This rod carries an air cylinder's motion to the screwdriver of a bench-top fastening robot, by way of a spring around it.

Datum is the underside of a brass guide bush, 38.5 mm long with a 6.1 mm bore, in which the rod slides. Above, a coupler tapped M6 right through reaches from 88 to 115 mm, and the cylinder's own rod ends inside it at 104 mm. Below, an M6 self-locking nut up to 8 mm high bears up against the bush and lifts the screwdriver on the return.

At each screw the rod moves as much as 20 mm down through the bush. It pushes with 100 N and pulls with 86 N. The thread must never run into the bush from above. We need 200 a year.

Ground stainless bar, 6 mm across, already has the surface and size that the 6.1 mm bush wants. The part is only cut off and threaded at both ends.

It is 116 mm long. The top reaches 104 mm above the datum and jams against the cylinder rod's end inside the coupler, which locks the joint. The bottom reaches 12 mm below, through the nut and at least 4 mm beyond, so the nut's locking ring is fully engaged.

The upper thread is 18 mm long and starts at 86 mm. When the rod has moved down 20 mm, the thread is still 66 - 38.5 = 27.5 mm above the bush. The lower thread is 14 mm long, 2 mm more than the rod shows below the bush, so the nut can run right up to it.

Strength decides nothing here: 100 N on an M6 core of 18 mm² is 5.6 MPa. Chamfers of 0.7 mm, just over the thread's depth, start the nut and the coupler.

The part in FreeCAD (millimetres):

```python
"""Push rod, upright, with its lower end at z = 0, which is 12 below the bush's underside.

The heights in CYLINDER_SEAT and PUSH_ROD_Z count from a level 117 below the bush's underside.
"""

import FreeCAD as App
import Part
from FreeCAD import Vector

CYLINDER_SEAT = (250, 259)
ROD_THREAD = (22, 38)
PUSH_ROD_D = 6
PUSH_ROD_Z = (105, CYLINDER_SEAT[1] - ROD_THREAD[1])
ROD_CHAMFER = 0.7
PUSH_ROD_LENGTH = PUSH_ROD_Z[1] - PUSH_ROD_Z[0]

rod = Part.makeCylinder(PUSH_ROD_D / 2, PUSH_ROD_LENGTH, Vector(0, 0, 0))
rod = rod.makeChamfer(ROD_CHAMFER, [e for e in rod.Edges if isinstance(e.Curve, Part.Circle)])

result = rod
Part.show(result)
```
